Design the sheet that spreads air over one fuel cell's 122 x 236 mm electrode, collects its 440 A and keeps air from the coolant behind, at up to 1.7 bar gauge and 90 °C. From the electrode's centre on the coolant plane, the 28 mm long manifolds lie at y 166: air at x 38 and coolant at x -38, both 40 wide, and hydrogen at x 0, 24 wide; both ends are alike, turned 180°. The electrode lies 0.4 mm up, its film frame 0.45 mm, and a seal crosses at y 147 to 150.5; the hydrogen sheet behind has 61 coolant hollows, 1.35 wide and 240 long at 2 mm pitch, the sheet must clear 3 x 12 mm guide bars at x ±69.5, y ±41 and ±123, and voltage blades reach in to y 187.6 at x -50, -45 or -40, for 167,500 sheets a year.

Air, coolant and current share 0.4 mm of height, so one skin of 0.075 mm stainless 316L serves all three. Bare, it falls short on current: its oxide film puts roughly 100 mΩ cm² between crest and electrode, which at 440 A over 288 cm² loses about 0.15 V. So its air face is coated with conductive carbon, less than 0.001 mm thick, which brings this to 10 mΩ cm² or less, and the loss to about 0.015 V. The carbon goes on in vacuum after embossing and welding, which could crack or burn it. At 167,500 a year, tools to blank, emboss and pierce it pay off.

Sixty-one ducts match the hydrogen sheet's hollows, 0.325 mm deep inside, with coolant in them and air between them. Their 0.76 mm crests take the current, and the 0.65 mm flats between them are laser welded to the hydrogen sheet. Tight seams round the rim, at x ±66 and y ±185, and 0.5 mm outside each air and hydrogen port shut the coolant in between the two sheets. The model still lacks these welds and seams. Flanks at 45° lengthen the sheet by about 13% over a pitch; upright ones would need 33%.

A half-height strip across the ducts' ends lets both flows even out. At each air port 13 ribs, 0.45 mm high, fan out and carry the film frame. At each coolant port nine half-height tunnels take coolant under the seal, and the flat sheet between them bears the seal's load.

Notches clear the guide bars by at least 0.6 mm. A rear tab has three half-sockets with funnel mouths for the blades.

The model, in CadQuery:

```python
"""Cathode sheet. The upper half of a bipolar plate: air channels."""

import math
import cadquery as cq
from cadquery import Vector

SIDES = (1, -1)
WIDTH, LENGTH = 150, 410
PITCH = 1.0
STRAPS = 4
STRAP_PITCH = 82
STRAP_YS = [(k - (STRAPS - 1) / 2) * STRAP_PITCH for k in range(STRAPS)]
CELL_W, CELL_L, CELL_CORNER = 140, 372, 3
SHEET_T, CATHODE_H, ANODE_H = 0.075, 0.4, 0.3  # the air face's carbon coating, less than 0.001 thick, is left off
SHEET_HS = {"air": CATHODE_H, "hydrogen": ANODE_H}
ACTIVE_W = 122
FRAME_T = 0.2
FRAME_OVERHANG = 0.5
MEA_T = PITCH - CATHODE_H - ANODE_H
DUCTS, DUCT_PITCH, DUCT_W, DUCT_L = 61, 2, 1.35, 240
GALLERY_Y, GALLERY_W = 120.5, 3  # half-height strip across the ducts' ends, in which gas and coolant even out
FAN_Y, FEED_Y, FAN_PITCH, FAN_W = 121, 151, 3, 1.8  # guide ribs run from each gas port under the seal, which they back, and fan out to the gallery
FANS = {"air": (13, -60, 56, 17), "hydrogen": (8, -56, 56, 20)}  # ribs, x of the first and the last at the gallery, and their slant
CROSS_X, CROSS_Y, CROSS_GAP = 60.5, 145.5, 2.5  # straight ribs fill the corners beside the fans
CROSS_RIBS = {"air": 7, "hydrogen": 5}
TUNNELS, TUNNEL_PITCH, TUNNEL_W = 9, 4.5, 2.4  # lead the coolant under the seal
PORT_Y, PORT_L, PORT_CORNER = 166, 28, 4
PORTS = {"air": (38, 40), "hydrogen": (0, 24), "coolant": (-38, 40)}  # x and width at the rear; the front is turned by 180 degrees
BAR_X = 68
BAR_W = 12
BAR_T = 3
BAR_PLAY = 0.2
BAR_FLOAT = 0.8
BARS = [(side * (BAR_X + BAR_T / 2), y) for side in SIDES for y in STRAP_YS]
SENSE_TAB_W, SENSE_TAB_L = 18, 7
MOUTH_Y = CELL_L / 2 + SENSE_TAB_L
SOCKET_XS, SOCKET_W, SOCKET_L, SOCKET_H = (-50, -45, -40), 1.6, 6, 0.3  # three sockets in a tab of each plate
FUNNEL_W, FUNNEL_L, FUNNEL_LAND = 2.4, 2, 0.2  # their mouths open to 0.65, and bear on the frames, which keeps the tabs at their pitch


def corners(x, y, w, l):
    return [(x - w / 2, y - l / 2), (x + w / 2, y - l / 2), (x + w / 2, y + l / 2), (x - w / 2, y + l / 2)]


def row(middle, pitch, count):
    return [middle + (k - (count - 1) / 2) * pitch for k in range(count)]


def strip(line, width):
    """The counter-clockwise outline of a strip along a line of straight legs."""
    ways = [(Vector(b) - Vector(a)).normalized() for a, b in zip(line, line[1:])]
    rights = [Vector(a.y + b.y, -a.x - b.x) * (width / 2 / (1 + a.dot(b))) for a, b in zip(ways[:1] + ways, ways + ways[-1:])]
    return [Vector(point) + right * side for side in SIDES for point, right in list(zip(line, rights))[::side]]


def grown(points, by):
    """A counter-clockwise polygon with each side moved outward."""
    out = []
    for before, here, after in zip(points[-1:] + points[:-1], points, points[1:] + points[:1]):
        a, b = (Vector(here) - Vector(before)).normalized(), (Vector(after) - Vector(here)).normalized()
        out.append(Vector(here) + Vector(a.y + b.y, -a.x - b.x) * (by / (1 + a.dot(b))))
    return out


def frustum(foot, top):
    flanks = [[foot[k - 1], foot[k], top[k], top[k - 1]] for k in range(len(foot))]
    faces = [cq.Face.makeFromWires(cq.Wire.makePolygon(face, close=True)) for face in (foot[::-1], top, *flanks)]
    return cq.Solid.makeSolid(cq.Shell.makeShell(faces))


def emboss(points, rise, skin=0.0):
    """A form with flanks of 45 degrees on this foot, covered with sheet of the thickness skin. Its edges' radii of 0.15 are left off"""
    spread = skin * math.tan(math.radians(45 / 2))
    return frustum(*[[p + Vector(0, 0, skin + z) for p in grown(points, spread - z)] for z in (0, rise)])


def tunnels(rise, skin):
    """Half-height forms that lead the coolant in from its ports. Between them the sheets touch, and carry the seal."""
    return [emboss(strip([(end * x, end * CROSS_Y), (end * x, end * PORT_Y)], TUNNEL_W), rise / 2, skin)
            for end in SIDES for x in row(PORTS["coolant"][0], TUNNEL_PITCH, TUNNELS)]


def port_openings():
    openings = cq.Workplane("XY")
    for x, w in PORTS.values():
        openings = openings.pushPoints([(x, PORT_Y), (-x, -PORT_Y)]).rect(w, PORT_L)
    return openings.extrude(PITCH).edges("|Z").chamfer(PORT_CORNER)


def cell_outline(play=BAR_PLAY + 2 * FRAME_OVERHANG):
    outline = cq.Workplane("XY").rect(CELL_W, CELL_L).extrude(PITCH).edges("|Z").chamfer(CELL_CORNER)
    for x, y in BARS:
        length = BAR_W + play + (0 if y == STRAP_YS[-1] else BAR_FLOAT)
        outline = outline.cut(cq.Workplane("XY").center(x, y).rect(BAR_T + play, length).extrude(PITCH))
    tab = cq.Workplane("XY").center(SOCKET_XS[1], CELL_L / 2).rect(SENSE_TAB_W, 2 * SENSE_TAB_L).extrude(PITCH)
    return outline.union(tab)


def guide_ribs(gas):
    """Centre lines of a sheet's ribs between the rear ports and the field. They carry the frame, and the gas runs between them.
    The ribs of the two sheets cross, so that the lands prop each other and the coolant passes from hollow to hollow."""
    count, first, last, slant = FANS[gas]
    slope, ribs = math.tan(math.radians(slant)), []
    for start, end in zip(row(PORTS[gas][0], FAN_PITCH, count), row((first + last) / 2, (last - first) / (count - 1), count)):
        knee = [] if math.isclose(start, end) else [(start, FAN_Y + slope * abs(start - end))]
        ribs.append([(start, FEED_Y), *knee, (end, FAN_Y)])
    # The first rib from the tunnels runs into the fan
    if gas == "air":
        for k in range(CROSS_RIBS[gas]):
            y = CROSS_Y - k * FAN_PITCH
            ribs.append([(-CROSS_X, y), (first + (y - FAN_Y - CROSS_GAP * bool(k)) / slope, y)])
    else:
        for k, x in enumerate(row(PORTS["coolant"][0], -TUNNEL_PITCH, TUNNELS)):
            ribs.append([(x, CROSS_Y + FAN_W / 2), (x, FAN_Y + max(slope * (x - first) + CROSS_GAP * bool(k), 2 * CROSS_GAP))])
        for k in range(1, CROSS_RIBS[gas] + 1):
            y = FAN_Y + k * TUNNEL_PITCH
            ribs.append([(CROSS_X, y), (max(last - (y - FAN_Y - CROSS_GAP) / slope, (count + 1) * FAN_PITCH / 2), y)])
    return ribs


def funnel(x, rise, skin):
    """A socket's mouth, which is highest at the tab's edge."""
    w = FUNNEL_W + 2 * skin * math.tan(math.radians(45 / 2))
    return frustum(*[[(*p, skin + z) for p in corners(x, MOUTH_Y, w - 2 * z, 2 * l)] for z, l in ((0, FUNNEL_L), (rise, FUNNEL_LAND))])


def sheet_form(gas, skin=0.0):
    """All that lies under a sheet's coolant face or, with skin, under its gas face."""
    rise = SHEET_HS[gas] - SHEET_T
    to_frame = rise + (MEA_T - FRAME_T) / 2
    form = cq.Workplane("XY", origin=(0, 0, skin)).rect(WIDTH, LENGTH).extrude(-1)
    for forms in (
        tunnels(rise, skin),
        [emboss(corners(0, end * GALLERY_Y, ACTIVE_W, GALLERY_W), rise / 2, skin) for end in SIDES],
        [emboss(strip([(end * x, end * y) for x, y in line], FAN_W), to_frame, skin) for end in SIDES for line in guide_ribs(gas)],
        [emboss(corners(x, MOUTH_Y, SOCKET_W, 2 * SOCKET_L), SOCKET_H / 2, skin) for x in SOCKET_XS],
        [funnel(x, to_frame, skin) for x in SOCKET_XS],
        [emboss(corners(x, 0, DUCT_W, DUCT_L), rise, skin) for x in row(0, DUCT_PITCH, DUCTS)],  # coolant runs in the ducts, gas between them
    ):
        form = form.union(cq.Workplane("XY").newObject(forms))
    return form


gas = "air"

gas_face, coolant_face = sheet_form(gas, SHEET_T), sheet_form(gas)
sheet = cell_outline().cut(port_openings()).intersect(gas_face).cut(coolant_face)

result = sheet
```
